- Body of an air-opened diaphragm valve that lets gas and photoresist from a filter out to a drain. It sees PGMEA, ethyl lactate and cyclohexanone at up to 0.2 MPa; no metal may touch the liquid.
- Datum: centre of the flow line; x toward the drain, z toward the actuator.
- Diaphragm: rim 20.9 mm across, underside at z 5, pressed down by an O-ring with 180 N. Its 6.5 mm poppet shuts at z 4 with up to 45 N and lifts 0.6 mm.
- Actuator cylinder: 23 mm square, standing at z 8.5, with a 20.9 mm spigot. Base plate: z -6.5. Four M2.5 screws on an 18 mm square pull them together, 100 N each.
- Tubes, 4 x 3 mm, on sleeves with tips at x -27.75 and 36.5. Each sleeve has a 5.25 mm flange ending 7 mm behind its tip, then a 60° tail.
- M9 x 1 nuts. A 12.5 mm gauge ring behind the drain nut rests at x 19.45.
- 1,000 a year.

PTFE resists all these solvents and keeps metal away from the resist. It cannot be injection-moulded, so both nipples are turned from rod, and the 23 mm square and its bowl are then milled.

- One passage comes up through the seat in the middle; the other leaves the 17 mm bowl at x 7. Both are 2.5 mm.
- The seat is a flat ring from 2.5 to 4 mm diameter, standing 1.2 mm above the bowl's floor. Its 7.66 mm² carries 45 / 7.66 = 5.9 MPa.
- PTFE creeps, so the rim's load is kept apart from the screws' load. The cylinder stands on the top face, and only the O-ring presses the rim. A land from 17 to 19 mm, raised 0.2 mm, takes 180 / 56.5 = 3.2 MPa.
- Each nipple ends in a 60° cone that seals on the sleeve's tail.
- The drain nipple has a 12 mm shoulder to back the gauge ring.
- The screws pass through 2.9 mm holes, so none of them pulls on a thread in soft PTFE; only the tube nuts do, on the nipples.

CAD program (FreeCAD, mm):

```python
"""Valve body."""

import FreeCAD as App
import Part
from FreeCAD import Vector
from math import radians, sin, tan

CLEAR = {2: 2.4, 2.5: 2.9, 3: 3.4, 4: 4.5}
EDGE = 0.3


class TUBE_FITTING:  # 4 x 3 tube, M9 x 1
    tube = 4
    tube_bore = 3
    bore = 2.5
    shank = 4.5
    recess = 5.6
    thread = 9
    pitch = 1
    shoulder = 12
    nut_l = 16
    nut_end = 1.5


NOSE_ANGLE = 30
SLEEVE_GRIP = 6
SLEEVE_FLANGE_L = 1
TUBE_THINNING = 0.75
MOUTH_Z = -4.5
SLEEVE_SEAT_Z = -7.4
TAIL_BITE = 0.06  # how far the nut drives the sleeve's tail into its cone, where it seals
TUBE_PINCH = 0.25  # the share of the tube's wall by which a nut pinches it
GAUGE_T = 1.5
GAUGE_GAP = 0.8  # left between a tightened port nut and its ring, for tolerances and retightening
DRAIN_TIP = (270.5, 7.5, 116.5)
VALVE_X = 234
VALVE_W = 23
VALVE_SCREW_PITCH = 18
VALVE_UNDER = 6.5
VALVE_TOP = 8.5
RIM_D = 21
RIM_Z = 5
LAND_D = 19
LAND_H = 0.2
BOWL_D, BOWL_Z, SEAT_D, SEAT_Z, SEAT_CHAMFER = 17, 2.8, 5, 4, 0.5
SIDE_HOLE_X, PASSAGE_D, PASSAGE_OVERRUN, PASSAGE_SHORT = 7, 2.5, 1, 0.5
X = Vector(1, 0, 0)
Y = Vector(0, 1, 0)
Z = Vector(0, 0, 1)


def frame(origin, z_dir):
    """A place whose z points along z_dir."""
    return App.Placement(Vector(*origin), App.Rotation(Y, z_dir.cross(Y), z_dir, "ZXY"))


def half_section(points):
    """The half section of a round piece from (radius, height) corners; a third item is the centre of an arc that ends there."""
    edges = []
    for start, end in zip(points, [*points[1:], points[0]]):
        a, b = Vector(start[0], 0, start[1]), Vector(end[0], 0, end[1])
        if len(end) == 2:
            edges.append(Part.LineSegment(a, b).toShape())
        else:
            centre = Vector(end[2][0], 0, end[2][1])
            first, last = a - centre, b - centre
            middle = centre + (first + last).normalize() * first.Length
            edges.append(Part.Arc(a, middle, b).toShape())
    return Part.Face(Part.Wire(edges))


def solid_section(outline):
    """The half section between an outline and the axis."""
    return half_section([(0, outline[0][1]), *outline, (0, outline[-1][1])])


def turned(place, outline):
    """A round feature about the z of a place."""
    return solid_section(outline).revolve(Vector(), Z, 360).transformed(place.toMatrix())


def drill(place, d, depth):
    """A hole that runs down the -z of a place and ends in the drill's point."""
    point = d / 2 / tan(radians(59))
    section = half_section([(0, 0), (d / 2, 0), (d / 2, -depth), (0, -depth - point)])
    return section.revolve(Vector(), Z, 360).transformed(place.toMatrix())


def make_up(fitting):
    """How far a nut goes from finger-tight, as drawn, until it has pinched the tube: a quarter turn on a 4 mm tube."""
    return TUBE_PINCH * (fitting.tube - fitting.tube_bore) / 2 / sin(radians(NOSE_ANGLE))


def nipple_length(fitting):
    """From the tip of the sleeve to the shoulder, inside the case. A gauge ring's room stays free, so a nut bears on its tube alone and can be retightened."""
    return fitting.nut_l - fitting.nut_end + make_up(fitting) + GAUGE_T


def port_length(fitting):
    """Likewise at a port, where a gauge ring lies on the shoulder."""
    return nipple_length(fitting) + GAUGE_GAP


def bell_d(fitting):
    """Across the tube where it is stretched over the sleeve."""
    return fitting.shank + (fitting.tube - fitting.tube_bore) * TUBE_THINNING


def on_tail(fitting, d):
    """The corner at which the sleeve's tail, and the cone that seats it, have narrowed to d."""
    return d / 2, (d - bell_d(fitting)) / 2 / tan(radians(NOSE_ANGLE)) - SLEEVE_GRIP - SLEEVE_FLANGE_L


def nipple_outline(fitting, gap=0):
    """From the mouth back to the shoulder. The thread runs out under the nut's skirt, so that no relief weakens the root."""
    crest, depth, foot = fitting.thread / 2, 0.7 * fitting.pitch, -nipple_length(fitting) - gap
    return [(crest - depth, MOUTH_Z), (crest, MOUTH_Z - depth), (crest, foot + EDGE), (crest + EDGE, foot, (crest + EDGE, foot + EDGE))]


def nipple_inside(fitting):
    """From the mouth in to the passage."""
    room, (throat, end) = fitting.recess / 2, on_tail(fitting, fitting.bore)
    cone = throat + (SLEEVE_SEAT_Z - end - TAIL_BITE) * tan(radians(NOSE_ANGLE))
    return [(room + EDGE, MOUTH_Z), (room, MOUTH_Z - EDGE), (room, SLEEVE_SEAT_Z), (cone, SLEEVE_SEAT_Z), (throat, end + TAIL_BITE)]


def valve_screw_pattern():
    half = VALVE_SCREW_PITCH / 2
    return [(x, y) for x in (-half, half) for y in (-half, half)]


def port_outline(port, reach):
    """A valve's long nipple, from its mouth back to the body."""
    return [*nipple_outline(port, GAUGE_GAP), (port.shoulder / 2, -port_length(port)), (port.shoulder / 2, VALVE_W / 2 - reach)]


def nipple(body, tip, fitting, outline, depth):
    """The body with a nipple, its seat, and a passage that ends so far behind the sleeve's tip."""
    body = body.fuse(turned(tip, outline)).removeSplitter()
    body = body.cut(turned(tip, nipple_inside(fitting)))
    return body.cut(drill(tip, fitting.bore, depth)).removeSplitter()


def valve_block(under):
    """The square with its seat and bowl. Its top face stops the cylinder, with 1.4 MPa; the raised land round the bowl bears only an O-ring's 180 N, 3.2 MPa."""
    height = under + VALVE_TOP
    block = Part.makeBox(VALVE_W, VALVE_W, height, Vector(-VALVE_W / 2, -VALVE_W / 2, -under))
    block = block.cut([Part.makeCylinder(CLEAR[2.5] / 2, height, Vector(x, y, -under)) for x, y in valve_screw_pattern()])
    block = block.cut(turned(App.Placement(), [
        (RIM_D / 2 + EDGE, VALVE_TOP), (RIM_D / 2, VALVE_TOP - EDGE), (RIM_D / 2, RIM_Z - LAND_H), (LAND_D / 2, RIM_Z - LAND_H), (LAND_D / 2, RIM_Z),
        (BOWL_D / 2, RIM_Z), (BOWL_D / 2, BOWL_Z), (SEAT_D / 2, BOWL_Z), (SEAT_D / 2, SEAT_Z - SEAT_CHAMFER), (SEAT_D / 2 - SEAT_CHAMFER, SEAT_Z)]))
    return block.cut([drill(place, PASSAGE_D, SEAT_Z + PASSAGE_OVERRUN) for place in SEAT_HOLES])


SEAT_HOLES = [App.Placement(Vector(x, 0, SEAT_Z), App.Rotation()) for x in (0, SIDE_HOLE_X)]
SHORT_REACH = VALVE_W / 2 + nipple_length(TUBE_FITTING)
SHORT_TIP = frame((-SHORT_REACH, 0, 0), -X)
port = TUBE_FITTING
tip_x = DRAIN_TIP[0]
under = VALVE_UNDER

reach = tip_x - VALVE_X
body = valve_block(under)
body = nipple(body, SHORT_TIP, TUBE_FITTING, nipple_outline(TUBE_FITTING), SHORT_REACH - PASSAGE_SHORT)
body = nipple(body, frame((reach, 0, 0), X), port, port_outline(port, reach), reach - SIDE_HOLE_X - PASSAGE_SHORT)

result = body
Part.show(result)
```
